This arm carries one end of a wall-climbing robot's rear cross tube, and the same piece has to serve left and right. It stands on a ledge 21 mm deep; from the middle of that ledge's top, the 25 mm tube's centre is 85 mm forward (up the hull) and 73 mm out from the hull. A separate cap, 21 mm thick, closes on the tube with two M5 screws 34 mm apart; it faces forward, 60 degrees from the hull's normal, with a 1 mm gap at the joint. Two M5 x 45 screws run sideways, 10 mm above the ledge and 16 mm apart, through 25 mm of lug into a tapped 6 mm plate. The ledge has two M4 threads 10 mm apart across its depth. A turn on the spot loads the tube with 410 N and 59 N m, forward or rearward; a tether adds up to 200 N rearward.

Tether and weight both pull the tube down the hull, which is away from the cap. So the tube mostly presses into the solid saddle, and the cap's screws clamp it and take a turn's forward push. The body behind the saddle slopes back to a foot 32 mm long and 36 mm high at its heel.

The whole outline is profiled from a 21 mm thick block of 6061-T6, as deep as the ledge. The tube's bore runs straight through it, and the saddle's face stands 0.5 mm short of the centre, so that the cap pinches before the faces meet.

Side screws are counterbored 7 mm deep from both faces. That makes the arm fit either side. A head has 7 mm of metal under it and sits 14 mm from the lug: with 25 of lug and 6 of plate, a 45 mm screw ends flush. The tube is 85 mm ahead of the foot, so the foot also gets two M4 screws from above, their heads sunk below the slope.

The part in build123d (millimetres):

```python
"""Rear arm. The piece's origin is the tube's centre, midway through the arm's thickness; +y points up the hull, +z away from it.
The ledge's top is at z = -73, with its middle at y = -85. Constants in _Z count from the hull, those in _YS from the robot's middle."""

from math import cos, radians, sin
from build123d import *

SIDES = (-1, 1)  # left, right
RIGHT = (1, 0, 0)
DOWN = (0, 0, -1)
STANDING = (Align.CENTER, Align.CENTER, Align.MIN)
PITCH = {2.5: 0.45, 3: 0.5, 4: 0.7, 5: 0.8, 6: 1, 8: 1.25}
CLEARANCE = {2.5: 2.9, 3: 3.4, 4: 4.5, 5: 5.5, 6: 6.6, 8: 8.5}
COUNTERBORE = {4: (8, 4.4), 5: (9.5, 5.5), 6: (11, 6.5)}  # across, deep
TUBE_YS = (-52, 102)
TUBE_Z = 175
TUBE_D = 25
ARM_T = 21
ARM_FOOT_Z = 102
ARM_FOOT_W = 32
ARM_TILTS = (-60, 25)
ARM_HEEL_Z, ARM_THROAT_Z, ARM_SEAT_Z, ARM_BOLT_X = 138, 122, 134, 5
CAP_W = 46
CAP_GAP = 0.5
CAP_SCREW = 17
SADDLE_H = 16
LUG_YS = (-137, 118)
SIDE_BOLT_Y = 8
SIDE_BOLT_Z = 112
SIDE_BOLT_SUNK = 7


def outline(corners, plane=Plane.XY):
    """A sketch through corners (u, v), or (u, v, radius) where the corner is rounded."""
    with BuildSketch() as shape:
        Polygon(*[corner[:2] for corner in corners], align=None)
        for u, v, *radius in corners:
            if radius:
                fillet(shape.vertices().sort_by_distance((u, v, 0))[0], radius[0])
    return plane * shape.sketch


def side_view(x=0):
    return Plane.YZ.offset(x)


def drill(points, way, d, depth):
    with Locations(*[Plane(point, z_dir=way) for point in points]):
        Cylinder(d / 2, depth, align=STANDING, mode=Mode.SUBTRACT)


def tap(points, way, m, depth):
    """A blind thread, with its core hole three pitches deeper."""
    drill(points, way, m, depth)
    drill(points, way, m - PITCH[m], depth + 3 * PITCH[m])


def counterbore(points, way, m, depth, sunk=None):
    drill(points, way, CLEARANCE[m], depth)
    drill(points, way, COUNTERBORE[m][0], sunk or COUNTERBORE[m][1])


def on_cap(tilt, across, up):
    """(y, z) from a tube's centre, for a place given across and up its tilted cap."""
    a = radians(tilt)
    return across * cos(a) - up * sin(a), across * sin(a) + up * cos(a)


def arm(end, flank):
    """A saddle for a cross tube on a foot; flank: the corners from the saddle's rear side round to its front side."""
    tilt, foot = ARM_TILTS[end], LUG_YS[end] - TUBE_YS[end]
    saddle = [on_cap(tilt, *p) for p in ((CAP_W / 2, -SADDLE_H), (CAP_W / 2, -CAP_GAP), (-CAP_W / 2, -CAP_GAP), (-CAP_W / 2, -SADDLE_H))]
    with BuildPart() as piece:
        extrude(outline(saddle + [(foot + y, z - TUBE_Z, *r) for y, z, *r in flank], side_view(-ARM_T / 2)), ARM_T, dir=RIGHT)
        drill([(-ARM_T / 2, 0, 0)], RIGHT, TUBE_D, ARM_T)
        tap([(0, *on_cap(tilt, k * CAP_SCREW, -CAP_GAP)) for k in SIDES], (0, *on_cap(tilt, 0, -1)), 5, 11)
        for k in SIDES:  # counterbored from both sides, so that it serves left and right
            counterbore([(k * ARM_T / 2, foot + j * SIDE_BOLT_Y, SIDE_BOLT_Z - TUBE_Z) for j in SIDES], (-k, 0, 0), 5, ARM_T, SIDE_BOLT_SUNK)
    return piece.part


half, foot = ARM_FOOT_W / 2, LUG_YS[0] - TUBE_YS[0]
blank = arm(0, [(-half, ARM_HEEL_Z), (-half, ARM_FOOT_Z), (half, ARM_FOOT_Z), (half, ARM_THROAT_Z, 10)])
with BuildPart() as piece:
    add(blank)
    counterbore([(k * ARM_BOLT_X, foot, 0) for k in SIDES], DOWN, 4, TUBE_Z - ARM_FOOT_Z, TUBE_Z - ARM_SEAT_Z)

result = piece.part
```
